The lowest front skin of a wafer dryer carries the emergency stop and comes off for service.

- Datum: lower edge and centreline. The skin covers the side skins' front edges, 500 mm over both.
- M5 threads in the frame: 232 mm either side, 12 and 497 mm up. A cross member touches the skin's back from 480 to 510 mm up.
- At 515 mm the front kinks. The next skin, 10 mm thick, starts 0.5 mm beyond and leans back 10 degrees.
- Emergency stop: 176 mm right, 443 mm up; 22 mm neck, 29 mm ring nut. It clamps 5 mm at most, including its guard's 2 mm floor. The guard's base is 68 mm across, 60 over flats. Pressed with 100 N.
- Name plate: M3 studs 153 and 201 mm left, 474 mm up, with weld flanges 4.5 mm wide, 1 mm high.
- Wiped with water and alcohol.
- 40 a year; no tooling money.

Without tooling money I rout the skin from 10 mm polypropylene sheet, which stands the cleaning. The thickness lets the four M5 heads sink 5.5 mm and still leaves 4.5 mm under them.

The emergency stop can't clamp 10 mm. A 56 mm recess in the back leaves 3 mm, which with the guard's 2 mm floor makes the permitted 5. There is 13.5 mm round the ring nut for tightening it. The guard's base is wider than the recess all round, so a blow on the button reaches the full sheet.

The top edge stops 1.5 mm below the kink. The leaning skin's inner edge dips 10 x sin 10° - 0.5 = 1.2 mm below it, so an ordinary 0.5 mm gap would make the two skins collide.

The name plate's studs pass through 3.4 mm holes. Shallow 5 mm counterbores in front take their weld flanges, so the plate lies flat.

The model, in FreeCAD:

```python
"""Base panel."""

import FreeCAD as App
import Part
from FreeCAD import Vector


def paired(*points):
    """Each point on the left and on the right."""
    return [(side * x, y) for x, y in points for side in SIDES]


SIDES = (-1, 1)
CLEAR = {3: 3.4, 4: 4.5, 5: 5.5, 6: 6.6, 8: 9, 10: 10.5}
SINK_D, SINK = 9.5, 5.5  # counterbore for M5
STUD_RELIEF = {3: (5, 1.5), 5: (7, 1.5)}
PANEL_HOLE = 22.3
WIDTH = 500
BASE_H = 515
SKIN = 10
PANEL_SCREW_X = 232
BASE_SCREWS = (12, 497)
NAME_PLATE_AT = (-177, 474)
NAME_STUDS = [(NAME_PLATE_AT[0] + side * 24, NAME_PLATE_AT[1]) for side in SIDES]
ESTOP_AT, ESTOP_WALL, ESTOP_RECESS = (176, 443), 3, 56


def at(z, points):
    return [Vector(x, y, z) for x, y in points]


def drill(shape, places, d, depth):
    """Cut holes that go down from the given places."""
    return shape.cut([Part.makeCylinder(d / 2, depth, p - Vector(0, 0, depth)) for p in places])


def sink_m5(shape, places, depth):
    shape = drill(shape, places, CLEAR[5], depth)
    return drill(shape, places, SINK_D, SINK)


def front_blank(height, screws, low, top):
    """A front panel whose lower seam lies on y = 0, with its four sunk screws."""
    blank = Part.makeBox(WIDTH, height - low - top, SKIN, Vector(-WIDTH / 2, low, 0))
    return sink_m5(blank, at(SKIN, paired(*[(PANEL_SCREW_X, v) for v in screws])), SKIN)


panel = front_blank(BASE_H, BASE_SCREWS, low=0, top=1.5)  # clear of the leaning panel's inner edge
panel = drill(panel, at(SKIN, [ESTOP_AT]), PANEL_HOLE, SKIN)
panel = drill(panel, at(SKIN - ESTOP_WALL, [ESTOP_AT]), ESTOP_RECESS, SKIN - ESTOP_WALL)
panel = drill(panel, at(SKIN, NAME_STUDS), CLEAR[3], SKIN)
panel = drill(panel, at(SKIN, NAME_STUDS), *STUD_RELIEF[3])

result = panel
Part.show(result)
```
